- Carries the moving end of a drag chain behind the vertical-axis motor of a router, 800 a year.
- Datum: Z screw axis on the top plate's upper face; x across, y rearward, z up.
- Foot: the top plate is flat back to y = 70. Two M6 screws pass at (±14, 48).
- Chain end: sits on top at z = 90, 34 mm wide from y = 72 to 106. Its M4 holes are at (4, 89) and (-9, 89).
- Room: the motor fills y up to 28.5. The chain's lower run passes behind, from y = 72, up to z = 20.
- Load: allow for a hand pulling the top forward or back with 100 N.
- Splashes of coolant.

The chain seat is 90 mm above its footing and behind it, with the chain's own lower run in between. So the bracket goes up first and back afterwards: a foot, a web and a top leg, from one laser blank with two bends.

The web's rear face is at y = 69.5, which leaves 2.5 mm to the lower run. The foot reaches forward to y = 40 and stays 11.5 mm behind the motor. The top leg ends at 106, flush with the chain.

A 100 N pull at the top puts 9 N m on the foot. The weak section is across its two 6.6 mm holes, where 38.8 mm of the 52 mm width is left. At 3 mm thick that is about 155 MPa. At 2 mm it would be nearly 350, well past the 235 MPa yield of S235.

This steel bends at a radius of one thickness. Zinc plating handles the splashes, and the corners are rounded 3 mm.

The part in build123d (millimetres):

```python
"""X chain bracket."""

import math
from build123d import *

CLEAR = {3: 3.4, 4: 4.5, 5: 5.5, 6: 6.6, 8: 9}
PLATE = 15  # all frame plates
CORNER_R = 3
X_AXIS_Z = 319
UP_TOP = 74
CARRIAGE_HIGH = 63
Z_REACH = 66  # Z screw ahead of the X screw
Z_TOP = X_AXIS_Z + CARRIAGE_HIGH + PLATE
TOP_ROW = Z_REACH - 18  # screws and dowels into the carriage block
TOP_BRACKET_SCREWS = [(-14, TOP_ROW), (14, TOP_ROW)]
LINK_W = 34
LINK_END_HOLES = (20, 33)
X_CHAIN_U = -23
X_CHAIN_END = 24
X_CHAIN_R = 47
BRACKET_T = 3
X_BRACKET_W, X_BRACKET_FOOT, X_BRACKET_WEB = 52, 40, 68  # behind the Z motor
X_BRACKET_H = X_AXIS_Z + UP_TOP + 2 * X_CHAIN_R - Z_TOP
X_BRACKET_BACK = Z_REACH - X_CHAIN_U + LINK_W / 2
X_BRACKET_HOLES = [(X_CHAIN_END - h, Z_REACH - X_CHAIN_U) for h in LINK_END_HOLES]


def level(points, z):
    return [(x, y, z) for x, y in points]


def bent(points, t):
    """The section of a sheet whose middle runs through the points, bent at an inside radius of one thickness."""
    with BuildSketch() as section:
        with BuildLine():
            FilletPolyline(*points, radius=1.5 * t)
        trace(line_width=t)
    return section.sketch


def corners(sheet, t):
    """The edges across a sheet's thickness."""
    return [edge for edge in sheet.edges().filter_by(GeomType.LINE) if math.isclose(edge.length, t)]


mid = BRACKET_T / 2
with BuildPart() as bracket:
    extrude(Plane.YZ * bent([(X_BRACKET_FOOT, mid), (X_BRACKET_WEB, mid), (X_BRACKET_WEB, X_BRACKET_H - mid), (X_BRACKET_BACK, X_BRACKET_H - mid)], BRACKET_T), amount=X_BRACKET_W / 2, both=True)
    fillet(corners(bracket, BRACKET_T), CORNER_R)
    with Locations(*TOP_BRACKET_SCREWS):
        Hole(CLEAR[6] / 2, BRACKET_T)
    with Locations(*level(X_BRACKET_HOLES, X_BRACKET_H)):
        Hole(CLEAR[4] / 2, BRACKET_T)

result = bracket.part
```
